This cover closes the gear room of a hobby servo and bolts the servo to its mount. Heights are from the mounting face, x from the middle.

- Sits on a case 40.9 x 20.3 mm at the seam, with a lip 39.9 x 19.3 mm over its outside, 0.6 thick and 0.7 high. The lip leaves the corners free: it runs to x ±15.3 along the sides and to y ±5 across the ends.
- Mount: four 4.5 mm holes on 50.3 x 10 mm; overall length at most 62 mm.
- Output shaft at x 10.3, 6 mm across, in a 10 x 2.5 mm ball bearing with its top at 11.4; 43 N sideways. Horns turn above 13.
- Steady two fixed pins: 1.5 mm at x -0.7, ending at 9.6, and 1.2 mm at x -9.7, ending at 10.7.
- Gear tops at 8.6; the one at x -0.7 has a 9.2 mm dish, floor at 6.8.
- Four 2 mm thread-forming screws at x ±18.1, y ±7.8, tips at 4.3.
- Space for a label of about 6 x 10 mm.
- 200,000 a year.

At this volume it is moulded in ABS, parting at the mounting face so that the tabs, 2.4 mm thick, release without slides. The roof lies at 10.7, with 1.3 mm walls.

The bearing and the short pin both reach higher than a flat roof could cover. A conical boss, 13.3 mm at its foot, rises to 12.6 over the bearing, and a rib 1.1 mm high covers the pin's socket. The bearing's seat is 10.02 mm across, so the cover lifts off by hand, and its shoulder touches only the outer ring.

The long pin's socket hangs on a boss that reaches into the gear's dish. Past its lead-in it holds 2.3 mm of pin; stopping above the gear's rim would leave 0.5 mm. Both sockets have a 0.4 mm lead-in to find the pins.

Screw pilots of 1.65 mm give the threads 4.3 mm of grip. One end slopes at 33 degrees and holds the label's recess. Six moulded cross heads are decoration.

The model, in FreeCAD:

```python
"""Top cover. Heights run from the servo's underside, so the mounting face lies at z = 29.1."""

import FreeCAD as App
import Part
from FreeCAD import Vector
from math import asin, cos, degrees, radians, sin, sqrt, tan

LENGTH, WIDTH, CORNER = 41.3, 20.7, 1.9
UPPER_SEAM = 29.1
ROOF = 39.8
WALL = 1.3
DRAFT, DEEP_DRAFT = 1, 0.55  # walls, screw pilots
PLAY = 0.1  # at thrust faces and over the lip
FIT = 0.02  # play of the lips and the plain round push seats; their steel is lapped to size after the first shots
LEAD_IN, INSIDE_R = 0.3, 0.4
LIP_T, LIP_H = 0.6, 0.7  # the lip on the case below, which lies in a rebate of this cover
SCREW_X, SCREW_Y = 18.1, 7.8
COLUMN_R, COLUMN_GAP = 2.1, 0.6  # corner columns round the case screws; lips and rims stop short of them
SCREW_D = 2
SCREW_PILOT_D = 1.65
PILOT_FLOOR = 1.0
SLOPE_X, SLOPE_ANGLE, EDGE_R = -12.7, 33, 0.3
TAB_SPAN, TAB_WIDTH, TAB_T, TAB_R = 56, 19.2, 2.4, 0.6
MOUNT_X, MOUNT_Y, MOUNT_D, MOUNT_SLOT = 50.3, 10, 4.5, 2.6  # takes standard servo grommets
TAB_RIB_SPAN, TAB_RIB_W, TAB_RIB_H = 49.8, 2.2, 0.8
BOSS_FOOT_D, BOSS_TOP_D, BOSS_TOP, BOSS_EDGE_R, SHAFT_HOLE_D = 13.3, 11.4, 41.7, 0.7, 6.5
RIB_W, RIB_H, RIB_DRAFT, BUMP_D = 3.2, 1.1, 20, 5.2
STUD_RECESS_D, STUD_D, STUD_H, STUD_SINK = 2.7, 1.9, 0.5, 0.05  # six cross heads, moulded with the cover
STUD_CROSS, STUD_CROSS_W, STUD_CROSS_DEPTH = 1.3, 0.35, 0.3
LABEL_X = -16.5
LABEL_LENGTH = 6.2
LABEL_WIDTH = 10.6
LABEL_R = 0.5
LABEL_MARGIN, LABEL_RECESS = 0.2, 0.25
PIN_BOSS_D = 4.0
PINION_1, WHEEL_1 = (0.3, 10, 20, 0.4, 3.84, 2.49), (0.3, 50, 20, -0.5, 15.36, 14.0)
OUTPUT_X, OUTPUT_CENTRES = 10.3, 11.0
MIDDLE_X = OUTPUT_X - OUTPUT_CENTRES
MOTOR_X = MIDDLE_X - PINION_1[0] * (PINION_1[1] + WHEEL_1[1]) / 2
DISH_DEPTH = 1.8
TRAIN_TOP, END_FLOAT = 37.7, 2 * PLAY
LONG_PIN_D, LONG_PIN_LENGTH, LONG_PIN_Z = 1.5, 18, 20.7  # at stall its seat bears 10 MPa and its socket 18
SHORT_PIN_D, SHORT_PIN_LENGTH, SHORT_PIN_Z = 1.2, 14, 25.8
SOCKET_LEAD_IN = 0.4
UPPER_BEARING = (6, 10, 2.5)
UPPER_BEARING_Z = 38.0
SHOULDER = 0.5
SHOULDER_RELIEF = 0.1
SCREWS = [(sx * SCREW_X, sy * SCREW_Y) for sx in (-1, 1) for sy in (-1, 1)]
UP = Vector(0, 0, 1)


def lean(height, angle):
    """How far a wall of that height leans at that angle."""
    return height * tan(radians(angle))


def slope_z(x):
    return ROOF - lean(max(SLOPE_X - x, 0), SLOPE_ANGLE)


def slope_plane(x, below=0.0):
    """A placement along the top cover's slope, with its origin at x."""
    return App.Placement(Vector(x, 0, slope_z(x) - below), App.Rotation(Vector(0, 1, 0), -SLOPE_ANGLE))


def above(z):
    """The room over that height."""
    return Part.makeBox(60, 40, 20, Vector(-30, -20, z))


def above_slope(inset=0.0):
    """The room over the slope, from that far inside it."""
    return above(-inset).transformed(slope_plane(SLOPE_X).toMatrix())


def edges_above(shape, z):
    return [e for e in shape.Edges if e.BoundBox.ZMin > z]


# A plan is a counterclockwise list of arcs (x, y, radius, start angle, end angle), joined by
# tangent lines. Arcs that run clockwise are hollow.

def all_round(quarter):
    """The whole plan from its arcs in the quarter where x and y are positive."""
    half = quarter + [(-x, y, r, 180 - end, 180 - start) for x, y, r, start, end in reversed(quarter)]
    return half + [(-x, -y, r, start + 180, end + 180) for x, y, r, start, end in half]


def rounded(length, width, radius):
    return all_round([(length / 2 - radius, width / 2 - radius, radius, 0, 90)])


def point(arc, angle, z, inset=0.0):
    """The point at that angle on an arc of a plan whose outline is moved in by the inset."""
    x, y, r, start, end = arc
    r += inset if end < start else -inset
    return Vector(x + r * cos(radians(angle)), y + r * sin(radians(angle)), z)


def outline(plan, z=0.0, inset=0.0):
    edges = []
    for arc, following in zip(plan, plan[1:] + plan[:1]):
        start, end = arc[3:]
        a, middle, b = [point(arc, angle, z, inset) for angle in (start, (start + end) / 2, end)]
        c = point(following, following[3], z, inset)
        edges.append(Part.Arc(a, middle, b).toShape())
        if b.distanceToPoint(c) > 0.001:
            edges.append(Part.makeLine(b, c))
    return Part.Wire(edges)


def room(inset, column=COLUMN_R, corner=0.5):
    """The plan of the case's inside: so far in from the outer faces, and clear of the corner columns."""
    return all_round([
        (LENGTH / 2 - inset - corner, SCREW_Y - column - corner, corner, 0, 90),
        (SCREW_X, SCREW_Y, column, 270, 180),
        (SCREW_X - column - corner, WIDTH / 2 - inset - corner, corner, 0, 90),
    ])


def drafted(plan, foot, head, angle):
    """The plan at height foot, drawn up to head with walls that lean in, or out if the angle is negative."""
    inset = lean(head - foot, angle)
    faces = [Part.Face(outline(plan, foot)), Part.Face(outline(plan, head, inset))]
    for arc, following in zip(plan, plan[1:] + plan[:1]):
        x, y, r, start, end = arc
        side = Part.makeLine(point(arc, start, foot), point(arc, start, head, inset))
        faces.append(side.revolve(Vector(x, y, 0), Vector(0, 0, end - start), abs(end - start)))
        a, b = point(arc, end, foot), point(arc, end, head, inset)
        c, d = point(following, following[3], head, inset), point(following, following[3], foot)
        if a.distanceToPoint(d) > 0.001:
            faces.append(Part.Face(Part.makePolygon([a, b, c, d, a])))
    shell = Part.makeShell(faces)
    shell.sewShape()
    return Part.makeSolid(shell)


def drafted_rib(plan, foot, height, angle):
    """A rib with leaning walls, drawn up past its height, trimmed flat and rounded along its top."""
    rib = drafted(plan, foot, foot + 2 * height, angle).cut(above(foot + height))
    return rib.makeFillet(EDGE_R, edges_above(rib, foot + height - 0.01))


def rebate():
    """Straight strips along the walls that stop short of the corner columns."""
    outer, inner = WALL - LIP_T - FIT, WALL + LIP_T
    x = SCREW_X - COLUMN_R - COLUMN_GAP
    y = SCREW_Y - COLUMN_R - COLUMN_GAP
    width, height = inner - outer, LIP_H + PLAY
    return [
        Part.makeBox(width, 2 * y, height, Vector(LENGTH / 2 - inner, -y, UPPER_SEAM)),
        Part.makeBox(width, 2 * y, height, Vector(-LENGTH / 2 + outer, -y, UPPER_SEAM)),
        Part.makeBox(2 * x, width, height, Vector(-x, WIDTH / 2 - inner, UPPER_SEAM)),
        Part.makeBox(2 * x, width, height, Vector(-x, -WIDTH / 2 + outer, UPPER_SEAM)),
    ]


def bore(d, depth, lead_in=LEAD_IN, taper=0.0):
    """A hole's room from its mouth at z = 0 upward, with a lead-in chamfer."""
    profile = Part.makePolygon([
        Vector(0, 0, 0),
        Vector(d / 2 + lead_in, 0, 0),
        Vector(d / 2, 0, lead_in),
        Vector(d / 2 - lean(depth - lead_in, taper), 0, depth),
        Vector(0, 0, depth),
        Vector(0, 0, 0),
    ])
    return Part.Face(profile).revolve(Vector(0, 0, 0), UP, 360)


def stud_floor(x):
    return slope_z(x - STUD_RECESS_D / 2) - STUD_H


def stud_recess():
    """The room round a moulded cross head, from its floor at z = 0 upward."""
    top = STUD_H - STUD_SINK
    stud = Part.makeCylinder(STUD_D / 2, top)
    stud = stud.makeFillet(0.25, edges_above(stud, top - 0.01))
    slot = Part.makeBox(STUD_CROSS, STUD_CROSS_W, STUD_CROSS_DEPTH,
                        Vector(-STUD_CROSS / 2, -STUD_CROSS_W / 2, top - STUD_CROSS_DEPTH))
    cross = slot.rotated(Vector(0, 0, 0), UP, 45).fuse(slot.rotated(Vector(0, 0, 0), UP, -45)).removeSplitter()
    recess = Part.makeCone(STUD_RECESS_D / 2 - 0.05, STUD_RECESS_D / 2 + 0.05, 5 * STUD_H)
    return recess.cut(stud.cut(cross))


ceiling = ROOF - WALL
bearing_top = UPPER_BEARING_Z + UPPER_BEARING[2] + END_FLOAT

inside = drafted(room(WALL, column=SCREW_D), UPPER_SEAM, ceiling, DRAFT)
inside = inside.cut(above_slope(WALL))
inside = inside.makeFillet(INSIDE_R, edges_above(inside, UPPER_SEAM + 1))

# Tabs, with slots that open the mounting holes to the ends
tab_top = UPPER_SEAM + TAB_T
mouth_r = 0.4
plan = all_round([
    (TAB_SPAN / 2 - mouth_r, MOUNT_Y / 2 - MOUNT_SLOT / 2 - mouth_r, mouth_r, 0, 90),
    (MOUNT_X / 2, MOUNT_Y / 2, MOUNT_SLOT / 2, 270, 90),
    (TAB_SPAN / 2 - mouth_r, MOUNT_Y / 2 + MOUNT_SLOT / 2 + mouth_r, mouth_r, -90, 0),
    (TAB_SPAN / 2 - TAB_R, TAB_WIDTH / 2 - TAB_R, TAB_R, 0, 90),
])
tabs = drafted(plan, UPPER_SEAM, tab_top, 2 * DRAFT)
for side in (-1, 1):
    hole = Part.makeCone(MOUNT_D / 2, MOUNT_D / 2 + lean(TAB_T, 2 * DRAFT), TAB_T,
                         Vector(MOUNT_X / 2, side * MOUNT_Y / 2, UPPER_SEAM))
    tabs = tabs.cut(hole)
    tabs = tabs.cut(hole.rotated(Vector(0, 0, 0), UP, 180))
tabs = tabs.makeFillet(0.2, edges_above(tabs, tab_top - 0.01))
end_x = (TAB_RIB_SPAN - TAB_RIB_W) / 2
plan = [(end_x, 0, TAB_RIB_W / 2, -90, 90), (-end_x, 0, TAB_RIB_W / 2, 90, 270)]
tabs = tabs.fuse(drafted_rib(plan, tab_top, TAB_RIB_H, RIB_DRAFT / 2))

# Rib with a round bump over the middle pin
blend_r = 0.3
blend_y = RIB_W / 2 + blend_r
blend_x = sqrt((BUMP_D / 2 + blend_r) ** 2 - blend_y ** 2)
a = degrees(asin(blend_y / (BUMP_D / 2 + blend_r)))
plan = [
    (OUTPUT_X, 0, RIB_W / 2, -90, 90),
    (MIDDLE_X + blend_x, blend_y, blend_r, 270, 180 + a),
    (MIDDLE_X, 0, BUMP_D / 2, a, 180 - a),
    (MIDDLE_X - blend_x, blend_y, blend_r, 360 - a, 270),
    (MOTOR_X, 0, RIB_W / 2, 90, 270),
    (MIDDLE_X - blend_x, -blend_y, blend_r, 90, a),
    (MIDDLE_X, 0, BUMP_D / 2, 180 + a, 360 - a),
    (MIDDLE_X + blend_x, -blend_y, blend_r, 180 - a, 90),
]
rib = drafted_rib(plan, ROOF, RIB_H, RIB_DRAFT)

boss = Part.makeCone(BOSS_FOOT_D / 2, BOSS_TOP_D / 2, BOSS_TOP - ROOF, Vector(OUTPUT_X, 0, ROOF))
boss = boss.makeFillet(BOSS_EDGE_R, edges_above(boss, BOSS_TOP - 0.01))

cover = drafted(rounded(LENGTH, WIDTH, CORNER), UPPER_SEAM, ROOF, DRAFT)
cover = cover.cut(above_slope())
cover = cover.makeFillet(EDGE_R, edges_above(cover, UPPER_SEAM + 1))
cover = cover.multiFuse([tabs, rib, boss]).removeSplitter()

# Blends at the tabs' roots
roots = [e for e in cover.Edges
         if e.BoundBox.XLength < 0.01 and e.BoundBox.ZLength < 0.01
         and abs(e.CenterOfMass.z - tab_top) < 0.01 and abs(e.CenterOfMass.x) < LENGTH / 2]
cover = cover.makeFillet(EDGE_R, roots)
cover = cover.cut(inside)

# Rebate, a close fit on the middle case's lip
cover = cover.cut(rebate())

# Label recess and the six cross heads
label = Part.Face(outline(rounded(LABEL_LENGTH + 2 * LABEL_MARGIN, LABEL_WIDTH + 2 * LABEL_MARGIN, LABEL_R)))
label = label.transformed(slope_plane(LABEL_X, LABEL_RECESS).toMatrix())
cover = cover.cut(label.extrude(UP))
recess = stud_recess()
for x in (-SCREW_X, 0, SCREW_X):
    for side in (-1, 1):
        cover = cover.cut(recess.translated(Vector(x, side * SCREW_Y, stud_floor(x))))

# Seat of the upper bearing; its shoulder touches the outer ring only
seat = Vector(OUTPUT_X, 0, ceiling)
cover = cover.cut(bore(UPPER_BEARING[1] + FIT, bearing_top - ceiling).translated(seat))
cover = cover.cut(Part.makeCylinder(UPPER_BEARING[1] / 2 - SHOULDER, bearing_top - ceiling + SHOULDER_RELIEF, seat))
cover = cover.cut(Part.makeCylinder(SHAFT_HOLE_D / 2, BOSS_TOP - ceiling, seat))

# Sockets of the two pins
for x, d, gear_top, pin_top in ((MIDDLE_X, LONG_PIN_D, TRAIN_TOP - DISH_DEPTH, LONG_PIN_Z + LONG_PIN_LENGTH),
                                (MOTOR_X, SHORT_PIN_D, TRAIN_TOP, SHORT_PIN_Z + SHORT_PIN_LENGTH)):
    mouth = gear_top + PLAY
    place = Vector(x, 0, mouth)
    pin_boss = Part.makeCone(PIN_BOSS_D / 2, PIN_BOSS_D / 2 + lean(ceiling - mouth, 5 * DRAFT), ceiling - mouth, place)
    cover = cover.fuse(pin_boss).removeSplitter()
    cover = cover.cut(bore(d + FIT, pin_top + END_FLOAT - mouth, SOCKET_LEAD_IN).translated(place))

# Pilots of the case screws, cored up to a floor under the cross heads
for x, y in SCREWS:
    pilot = bore(SCREW_PILOT_D, stud_floor(x) - PILOT_FLOOR - UPPER_SEAM, lead_in=0.2, taper=DEEP_DRAFT)
    cover = cover.cut(pilot.translated(Vector(x, y, UPPER_SEAM)))

result = cover
Part.show(result)
```
